Below a machine's deck, a cover must close the cabinet round a moving lift column, so that neither fingers nor dropped screws get in.

Origin on the column's axis:
- The column, the lift's middle stage, slides through vertically. Its section is 144 (x) by 214 (y), with corners of 18, over its sheet shrouds and over the cap on its top, 3 thick. Between the shrouds, within y = ±66, its sides lie at x = ±70. Screw heads stand out to x = ±74.2 at y = ±73. Rails 20 wide, with necks of 14, stand out to x = ±86.
- No gap round it may exceed 6.
- An energy chain, 54 x 84, slides through at (-80, -166). A separate guide lies on the cover round it, with M4 screws at ±36 and ±25 from the chain's centre.
- The cover rests on two steel channels with M5 threads at (±165, ±115). The channels end at y = ±120.
- A rubber switching strip is stuck on top. It reaches a radius of 150, and y = -243 in a tongue round the chain. Its lead passes at (139, 0).
- Only hand pressure acts on it.
- Room 420 x 460; 150 a year.

This is a flat lid with a precise opening, so laser-cut sheet is the natural answer. DC01 at 2 mm would be stiff enough for hand pressure over the channels, but not at the chain's end, which overhangs them by 130. A push of 100 N on the end of the tongue, 112 beyond the channels, would put up to 100 × 112 / (70 × 2² / 6) = 240 MPa into the 70 of sheet beside the chain's window, and DC01 may yield from 140. So the sheet is 3 mm, which brings this down to 107 MPa. The strip and the guide have room to sit that 1 mm higher.

The opening follows the shrouds at 4 mm, with a slot 24 wide for the rails that reaches x = ±90. Four millimetres stays under the limit of 6 and still allows for how the lift is set up, with 1.8 left at the screw heads.

Between the shrouds, though, the same width would leave a gap of 6, with nothing to spare, and a slot 4 clear of the rails would leave 7 beside their necks, which is 1 over the limit. So the opening narrows to 148 within y = ±66, where the shrouds end, and the slot keeps only 2 from the rails. That brings the two gaps to 4 and 5, and leaves 2 beside the cap as well.

The chain's window is 60 × 90, 3 mm clear on each side, because the guide does the close work. A strip of 10 mm remains between the two openings. Four tapped M4 holes take the guide's screws, with four turns of thread in the 3 mm. Press-in nuts would give more turns, but the holes lie 6 from the window's edge, and such a nut wants about 7, or the edge bulges and the nut holds less.

The outline is 360 × 410, shifted 45 toward the chain. It supports the whole rubber strip, with 7 mm beyond its tongue. Holes of 5.5 take the M5 screws, and one of 10 passes the lead.

The model, in build123d:

```python
"""Well floor."""

from collections import namedtuple
from build123d import *

SKIN = 2
EDGE_LEAD = (139, 0)
WELL, WELL_Y, WELL_GAP, WELL_SCREWS = (360, 410, 3), -45, 4, (165, 115)  # the well's floor closes the cabinet round the stage
STAGE = (140, 176, 10)
RAIL_GROOVE = (20, 1.5)
RAIL_GAP = 2  # beside a rail; its neck is 3 further in
SHROUD_Y = 107
SHROUD_EDGE = 66
SHROUD_RADIUS = 16
TRACK = (54, 84)
TRACK_AT = (-80, -166)
TRACK_SCREWS = (36, 25)
PITCH = {3: 0.5, 4: 0.7, 5: 0.8, 6: 1, 8: 1.25, 10: 1.5, 12: 1.75}
CLEARANCE = {3: 3.4, 4: 4.5, 5: 5.5, 6: 6.6, 8: 9, 10: 11, 12: 13.5}  # ISO 273
FLIP = Rot(180, 0, 0)
Holes = namedtuple("Holes", "places d depth through tap pitch thread sink reamed", defaults=(True, 0, 0, 0, 0, False))


def clear(places, m, depth):
    return Holes(places, CLEARANCE[m], depth)


def tapped(places, m, length, through=False, pitch=None):
    pitch = pitch or PITCH[m]
    core = round((m - pitch) * 20) / 20
    return Holes(places, core, length if through else length + 2.5 * pitch, through, m, pitch, length)


def spots(points, z=0, down=False):
    return [Pos(x, y, z) * (FLIP if down else Location()) for x, y in points]


def corners(x, y, centre=(0, 0)):
    return [(centre[0] + a * x, centre[1] + b * y) for a in (-1, 1) for b in (-1, 1)]


def moved(place, places):
    return [place * p for p in places]


def drill(*rows):
    for row in rows:
        depth = row.depth + 0.4 * row.through
        r = max(row.tap, row.d) / 2
        mouth = [(row.sink / 2 + 0.3, 0.3), (r, r - row.sink / 2)] if row.sink else [(r, 0.3)]
        foot = [(r, -row.thread), (row.d / 2, -row.thread), (row.d / 2, -depth)] if row.tap and row.thread < row.depth else [(r, -depth)]
        half = [(0, 0.3), *mouth, *foot, (0, -depth - 0.29 * row.d * row.reamed)]
        tool = Solid.revolve(Face(Wire.make_polygon([(r, 0, z) for r, z in half])), 360, Axis.Z)
        add([tool.moved(place) for place in row.places], mode=Mode.SUBTRACT)


def block(x, y, z0, z1, radius=0, mode=Mode.ADD, at=Location()):
    with BuildSketch(Plane(at * Pos(0, 0, z0))) as sketch:
        RectangleRounded(x, y, radius) if radius else Rectangle(x, y)
    extrude(sketch.sketch, z1 - z0, mode=mode)


OUTER_SEAT = Plane((STAGE[0] / 2 - RAIL_GROOVE[1], 0, 0), (0, 1, 0), (1, 0, 0)).location  # the floors of the rails' grooves; y is up


def stage_outline(gap):
    """The stage with its shrouds, and that much room round it."""
    with BuildSketch() as plan:
        RectangleRounded(STAGE[0] + 2 * (SKIN + gap), 2 * (SHROUD_Y + gap), SHROUD_RADIUS + SKIN + gap)
    return plan.sketch


def rail_room(seat):
    """Round two rails back to back."""
    return 2 * (seat.position.length + 17.5 + WELL_GAP), RAIL_GROOVE[0] + 2 * RAIL_GAP


def track_screws(z, down=False):
    return spots(corners(*TRACK_SCREWS), z, down)


t = WELL[2]
with BuildPart() as floor:
    block(*WELL[:2], 0, t, 10, at=Pos(0, WELL_Y, 0))
    extrude(stage_outline(WELL_GAP), t, mode=Mode.SUBTRACT)
    for side in (-1, 1):  # between the shrouds, the sheet comes closer by their thickness
        block(2 * SKIN, 2 * SHROUD_EDGE, 0, t, at=Pos(side * (STAGE[0] / 2 + SKIN + WELL_GAP), 0, 0))
    block(*rail_room(OUTER_SEAT), 0, t, 3, Mode.SUBTRACT)
    block(TRACK[0] + 6, TRACK[1] + 6, 0, t, 5, Mode.SUBTRACT, Pos(*TRACK_AT, 0))
    drill(clear(spots(corners(*WELL_SCREWS), t), 5, t), tapped(moved(Pos(*TRACK_AT, 0), track_screws(t)), 4, t, True), Holes(spots([EDGE_LEAD], t), 10, t))

result = floor.part
```
